The fork at the end of a robot's forearm carries the wrist between two beams, and houses the wrist's motors. Datum: centre of its mounting face, x forward, y left, z up.

- Neck, behind: 104 mm recess 4 mm deep, eight screws M6 at y = ±61, z = -24, -2, 20, 42; 6 mm dowel at (44, -48).
- Wrist pivot at x = 364: on the right a reducer output at y = -62, twelve M4 on 54, centred by the 36 mm pilot of the input drive's bearing housing, whose 3 mm flange lies under the screws' heads; on the left a 78 × 10 mm bearing beyond the wrist's ear at y = 61. The wrist sweeps a 106 mm radius.
- Two motors, 40 mm square and 128 long, lie across at z = 55: x = 138 drives a 9 mm belt to the pivot on the right, x = 70 on the left. Belts run 78.5 to 87.5 mm from the centre. Each motor's 4 mm plate is screwed to its beam 69 mm from the centre, with three M4; each belt's cover 80 mm from it, with eleven M4.
- The torch cable passes on the centre line, through a fixed guide tube, 50 mm inside and 55 outside. The tube ends at x = 11, in a bronze bush 60 mm across and 15 long that sits in the fork's root and turns round it.

Peak torque: 51 N m at the pivot, 68 N m in roll. Spatter outside. 1,500 yearly.

The fork sits far out on the arm, so it is light: A356, sand cast on its side. One core forms the gap between the beams, and another the motor room, held through that room's four windows.

The motors lie above the torch cable's channel, at the root, where they load the arm least. Each beam is an open trough on its outside. Its floor is about 7 mm thick with a rim of about 9 mm round it, 160 mm across both beams. The belt runs along the trough's mouth, under a screwed cover that keeps out spatter.

Both pivot bores are machined in line from the left, because reducer and bearing share one axis. The bearing's seat is 78.08 mm, which leaves the ring free to find its place before it is bonded; the reducer alone locates the wrist.

At the root a 104 mm spigot centres the fork in the neck, and eight blind M6 threads take its screws. A separate 16 mm hole leads the motor wires in above the torch cable.

CAD program (build123d, mm):

```python
"""Forearm fork. Here x runs forward from the elbow's axis: the mounting face, the brief's datum, is at x = 718, and the wrist pivot at 1082."""

import functools
import math
from typing import NamedTuple
from build123d import *

def top(z, x=0, y=0):
    return Plane((x, y, z), (1, 0, 0), (0, 0, 1))


def right(y, x=0, z=0):
    return Plane((x, y, z), (1, 0, 0), (0, -1, 0))


def left(y, x=0, z=0):
    return Plane((x, y, z), (1, 0, 0), (0, 1, 0))


def front(x, y=0, z=0):
    return Plane((x, y, z), (0, 1, 0), (1, 0, 0))


def rear(x, y=0, z=0):
    return Plane((x, y, z), (0, -1, 0), (-1, 0, 0))


def polar(radius, angle, centre=(0, 0)):
    return (centre[0] + radius * math.cos(math.radians(angle)), centre[1] + radius * math.sin(math.radians(angle)))


def ring(diameter, count, start=0):
    """Spots evenly spaced on a bolt circle."""
    return tuple(polar(diameter / 2, start + 360 * k / count) for k in range(count))


def grid(xs, ys):
    return tuple((x, y) for x in xs for y in ys)


def flipped(spots):
    """The same spots, seen from the other side."""
    return tuple((x, -y) for x, y in spots)


def rounded(x0, y0, x1, y1, r):
    """Outlines are circles (x, y, r), anticlockwise, joined by tangents; a negative r is a hollow. This one is a rectangle."""
    return ((x0 + r, y0 + r, r), (x1 - r, y0 + r, r), (x1 - r, y1 - r, r), (x0 + r, y1 - r, r))


class Thread(NamedTuple):
    pitch: float
    drill: float
    clear: float
    head: float
    key: float
    counterbore: float


G18 = 9.73  # G 1/8 pipe thread
THREAD = {
    3: Thread(0.5, 2.5, 3.4, 5.5, 2.5, 6.5), 4: Thread(0.7, 3.3, 4.5, 7, 3, 8), 5: Thread(0.8, 4.2, 5.5, 8.5, 4, 10),
    6: Thread(1, 5, 6.6, 10, 5, 11), 8: Thread(1.25, 6.8, 9, 13, 6, 15), 10: Thread(1.5, 8.5, 11, 16, 8, 18),
    12: Thread(1.75, 10.2, 13.5, 18, 10, 20), 16: Thread(2, 14, 17.5, 24, 14, 26), G18: Thread(0.907, 8.8, 10, 14, 5, 16),
}


class Bolts(NamedTuple):
    """A set of screws. The plane is the mouth of the tapped holes; grip is what lies between it and the heads."""
    size: float
    length: float
    grip: float
    spots: tuple
    plane: Plane = Plane.XY

    @property
    def tapped(self):
        return self.length - self.grip + 2 * THREAD[self.size].pitch

    @property
    def drilled(self):
        return self.tapped + 3 * THREAD[self.size].pitch


FOREARM = 1082
TORCH_BORE = 50
DRAFT = 1.5  # degrees on castings
STOCK = 3
FIT = 0.04
BOND = 0.04  # play of an outer ring that is set in retaining compound
LEAD_IN = 0.8
CENTRE = ((0, 0),)
HOME_HOLE = (4, 7)  # one on each side of a joint: a two-pin gauge enters both at its home position
NECK_X = (316, 718)
NECK_FLANGE = 15
FORK_PILOT = 104
FORK_BOLTS = Bolts(6, 25, NECK_FLANGE, grid((-61, 61), (-24, -2, 20, 42)), rear(NECK_X[1]))
FORK_DOWEL = (44, -48)
FORK_THROAT = (810, -52, -60)
FORK_NOSE = ((1030, -146, -102), (FOREARM, 0, 52), (1062, 252, -200), (800, -203, 300))
FORK = ((722, -66, 8), FORK_THROAT, *FORK_NOSE, (728, 83, 14))
COVER = ((733, 12, 14), (765, 12, 14), FORK_THROAT, *FORK_NOSE[1:], (733, 83, 14))
FORK_HALF, FORK_GAP, FORK_ROOT, FORK_CROTCH, FORK_RIM = 80, 64, 737, 891, 11
PIVOT_Y, BELT_FLOOR, PAD_Y = 62, 71, 69  # inner faces at the pivot, floor of the belt rooms, and its machined pads
CHIN = ((84, 0), (40, -82), (84, -82))  # what is taken off each lower corner
MOTOR_ROOM, MOTOR_Z = ((745, 40, 8), (876, 40, 8), (876, 72, 8), (820, 82, 8), (745, 82, 8)), 55
TORCH_WAY = 26  # roof of the channel under the motors
BELT_PITCH = 5
B_PULLEYS, T_PULLEYS, B_BELT, T_BELT = (20, 20), (14, 42), 565, 740


def motor_x(length, teeth):
    """Where a wrist motor stands when its belt is taut."""
    straight = length - BELT_PITCH * sum(teeth) / 2
    step = BELT_PITCH * (teeth[1] - teeth[0]) / math.pi
    centres = (straight + math.sqrt(straight ** 2 - 2 * step ** 2)) / 4
    return FOREARM - math.sqrt(centres ** 2 - MOTOR_Z ** 2)


B_MOTOR_AT = right(-PAD_Y, motor_x(B_BELT, B_PULLEYS), MOTOR_Z)
T_MOTOR_AT = left(PAD_Y, motor_x(T_BELT, T_PULLEYS), MOTOR_Z)
MOTOR_PLATE, MOTOR_PLATE_THICK = ((-43, -13, 8), (14, -13, 8), (30, 0, 8), (14, 13, 8), (-43, 13, 8)), 4
MOTOR_WINDOW = rounded(-36, -21.5, 22, 21.5, 4)
PLUG_WINDOWS = (rounded(740, 33, 798, 78, 8), rounded(832, 36, 874, 72, 8))  # right and left
B_PLATE_BOLTS = Bolts(4, 10, MOTOR_PLATE_THICK, ((-43, -12), (-43, 12), (30, 0)), B_MOTOR_AT)
T_PLATE_BOLTS = B_PLATE_BOLTS._replace(plane=T_MOTOR_AT)
COVER_SEAT = 8
COVER_BOSS = 13.8
COVER_SPOTS = ((727, 20), (727, 84), (790, 90), (790, 12), (915, 72), (880, 2), (985, 56), (965, -17),
               *(polar(45, a, (FOREARM, 0)) for a in (80, 0, -80)))
RIGHT_COVER_BOLTS = Bolts(4, 16, COVER_SEAT, COVER_SPOTS, right(-FORK_HALF))
LEFT_COVER_BOLTS = Bolts(4, 16, COVER_SEAT, flipped(COVER_SPOTS), left(FORK_HALF))
PIVOT_BEARING = (60, 78, 10)
PIVOT_SEAT = ((PIVOT_BEARING[1] + 2 * BOND, 12),)  # the reducer locates the wrist; this bearing finds its own place before it is bonded
BEND_PILOT, GUIDE_BUSH_SEAT, LEAD_HOLE = 36, ((60, 16), (TORCH_BORE + 1, 26)), (16, 41)
FORK_HOME = top(50, FOREARM, -70)
EAR = 66
B_OUTPUT_BOLTS = Bolts(4, 20, 10, ring(54, 12, 15), right(-PIVOT_Y, FOREARM))


def tangents(circles, inset=0):
    """The arcs of an outline, as (start, middle, end, radius); straight lines join them."""
    circles = [(x, y, r - inset) for x, y, r in circles]
    normals = []
    for (x0, y0, r0), (x1, y1, r1) in zip(circles, circles[1:] + circles[:1]):
        normals.append(math.degrees(math.atan2(y1 - y0, x1 - x0) - math.acos((r0 - r1) / math.hypot(x1 - x0, y1 - y0))))
    arcs = []
    for (x, y, r), a, b in zip(circles, normals[-1:] + normals, normals):
        sweep = (b - a) % 360 if r > 0 else -((a - b) % 360)
        arcs.append((*(polar(r, a + sweep * share, (x, y)) for share in (0, 0.5, 1)), r))
    return arcs


def outline(circles, inset=0):
    """The face inside an outline."""
    if len(circles) == 1:
        (x, y, r), = circles
        return Face(Wire.make_circle(r - inset, top(0, x, y)))
    arcs, edges = tangents(circles, inset), []
    for arc, following in zip(arcs, arcs[1:] + arcs[:1]):
        edges += [Edge.make_three_point_arc(*arc[:3]), Edge.make_line(arc[2], following[0])]
    return Face(Wire(edges))


def disc(diameter, x=0, y=0):
    return ((x, y, diameter / 2),)


def slab(plane, circles, high, edge=0, inset=0, draft=DRAFT):
    """An outline raised from a plane with draft (below it, if high is negative), its far edge rounded."""
    way = plane.z_dir * math.copysign(1, high)
    sketch = plane.location * outline(circles, inset)
    with BuildPart(mode=Mode.PRIVATE) as block:
        extrude(sketch if sketch.normal_at().dot(way) > 0 else -sketch, abs(high), taper=draft)
        if edge:
            fillet(block.faces().sort_by(Axis(plane.origin, way))[-1].edges(), edge)
    return block.part


def both_ways(plane, circles, below, above, edge=0):
    """A slab to each side of a parting plane."""
    with BuildPart(mode=Mode.PRIVATE) as block:
        add(slab(plane, circles, above, edge))
        add(slab(plane, circles, below, edge))
    return block.part


def prism(plane, circles, high, inset=0, mode=Mode.ADD):
    add(slab(plane, circles, high, inset=inset, draft=0), mode=mode)


def spun(points):
    """A solid of revolution about z through (radius, z) points."""
    return Solid.revolve(Face(Wire.make_polygon([(r, 0, z) for r, z in points])), 360, Axis.Z)


def sink(plane, points, spots=CENTRE):
    """Cuts a round shape, given as (radius, z) from its mouth inward, at each spot."""
    cutter = spun([(0, points[0][1]), *points] + ([(0, points[-1][1])] if points[-1][0] else []))
    add([plane.location * Pos(*spot) * cutter for spot in spots], mode=Mode.SUBTRACT)


def bore(plane, diameter, depth, spots=CENTRE, above=0):
    sink(plane, [(diameter / 2, above), (diameter / 2, -depth)], spots)


def seat(plane, steps, spots=CENTRE):
    """A stepped bore, (diameter, depth) from the widest on, with a lead-in at its mouth."""
    points, z = [(steps[0][0] / 2 + LEAD_IN, 0)], -LEAD_IN
    for diameter, depth in steps:
        points += [(diameter / 2, z), (diameter / 2, -depth)]
        z = -depth
    sink(plane, points, spots)


def skim(plane, circles, high=STOCK + 2):
    """Machines a cast face down to the plane."""
    prism(plane, circles, high, mode=Mode.SUBTRACT)


def home(*planes):
    for plane in planes:
        bore(plane, *HOME_HOLE, above=3)


def tap(bolts, plane=None, through=0, drilled=0):
    """Tapped holes: the thread at its major diameter, and the tap drill beyond it."""
    r, core = bolts.size / 2, THREAD[bolts.size].drill / 2
    blind = [(r, -bolts.tapped), (core, -bolts.tapped), (core, -(drilled or bolts.drilled))]
    sink(plane or bolts.plane, [(r, 0)] + ([(r, -through)] if through else blind), bolts.spots)


def clear(bolts, plane=None, sunk=0):
    """Clearance holes through the grip, with counterbores that reach so far above the heads' seats."""
    thread = THREAD[bolts.size]
    heads = [(thread.counterbore / 2, bolts.grip + sunk), (thread.counterbore / 2, bolts.grip)] if sunk else []
    sink(plane or bolts.plane, heads + [(thread.clear / 2, bolts.grip), (thread.clear / 2, 0)], bolts.spots)


def hollow(plane, circles, deep, edge, inset, spots, boss):
    """The room inside a shell, less the bosses of its screws."""
    with BuildPart(mode=Mode.PRIVATE) as room:
        add(slab(plane, circles, deep, edge, inset))
        for spot in spots:
            add(slab(plane.offset(deep), disc(boss + 2 * abs(deep) * math.tan(math.radians(DRAFT)), *spot), -deep), mode=Mode.SUBTRACT)
    return room.part


@functools.cache
def fork_casting():
    with BuildPart() as fork:
        add(both_ways(right(0), FORK, -FORK_HALF - 2, FORK_HALF + 2))
        with BuildSketch(front(NECK_X[1] - 10)):
            Polygon(*CHIN, align=None)
            mirror(about=Plane.YZ)
        extrude(amount=100, mode=Mode.SUBTRACT)
        prism(rear(NECK_X[1]), disc(FORK_PILOT + 2 * STOCK), 2 * STOCK)
        # The gap between the beams, and the torch cable's channel under the motors
        prism(top(-100), rounded(FORK_CROTCH, -FORK_GAP, 1300, FORK_GAP, 45), 220, mode=Mode.SUBTRACT)
        channel = ((FORK_ROOT + 12, -26, 12), (810, 41 - FORK_GAP, 40), (960, 41 - FORK_GAP, 40), (960, FORK_GAP - 41, 40), (810, FORK_GAP - 41, 40),
                   (FORK_ROOT + 12, 26, 12))
        add(slab(top(-100), channel, 100 + TORCH_WAY, 6, draft=0), mode=Mode.SUBTRACT)
        add(both_ways(right(0), MOTOR_ROOM, 1 - FORK_GAP, FORK_GAP - 1, 3), mode=Mode.SUBTRACT)
        prism(left(-FORK_GAP - 1, FOREARM), disc(EAR), FORK_GAP + 3 - PIVOT_Y)
        prism(right(FORK_GAP + 1, FOREARM), disc(PIVOT_BEARING[1] + 16), FORK_GAP + 3 - PIVOT_Y)
        for side, motor, window in ((-1, B_MOTOR_AT, PLUG_WINDOWS[0]), (1, T_MOTOR_AT, PLUG_WINDOWS[1])):
            add(hollow(right(side * (FORK_HALF + 2)), COVER, side * (FORK_HALF + 2 - BELT_FLOOR), 0, FORK_RIM, COVER_SPOTS, COVER_BOSS), mode=Mode.SUBTRACT)
            prism(motor.offset(3), MOTOR_WINDOW, -14, mode=Mode.SUBTRACT)
            prism(right(side * (BELT_FLOOR + 1)), window, side * 14, mode=Mode.SUBTRACT)
    return fork.part


root = rear(NECK_X[1])
with BuildPart() as fork:
    add(fork_casting())
    skim(root, disc(280), 10)
    prism(root, disc(FORK_PILOT - FIT), STOCK)
    chamfer(fork.faces().sort_by(Axis.X)[0].edges(), 0.5)
    seat(root.offset(STOCK), GUIDE_BUSH_SEAT)
    bore(root.offset(STOCK), LEAD_HOLE[0], 34, ((0, LEAD_HOLE[1]),))
    bore(rear(NECK_X[1], *FORK_DOWEL), 6, 8)
    tap(FORK_BOLTS)
    for cover, plate in ((RIGHT_COVER_BOLTS, B_PLATE_BOLTS), (LEFT_COVER_BOLTS, T_PLATE_BOLTS)):
        skim(cover.plane, rounded(700, -120, 1150, 120, 1))
        prism(plate.plane, MOTOR_PLATE, FORK_HALF - PAD_Y, -2, Mode.SUBTRACT)
        tap(cover)
        tap(plate)
    skim(left(-PIVOT_Y, FOREARM), disc(EAR + 2))
    skim(right(PIVOT_Y, FOREARM), disc(PIVOT_BEARING[1] + 18))
    skim(right(-PAD_Y, FOREARM), disc(EAR))
    seat(right(-PAD_Y, FOREARM), ((BEND_PILOT, 10),))
    clear(B_OUTPUT_BOLTS)
    skim(left(BELT_FLOOR, FOREARM), disc(PIVOT_BEARING[1] + 2), FORK_HALF - BELT_FLOOR)
    seat(left(BELT_FLOOR, FOREARM), PIVOT_SEAT)
    home(FORK_HOME)

result = fork.part
```
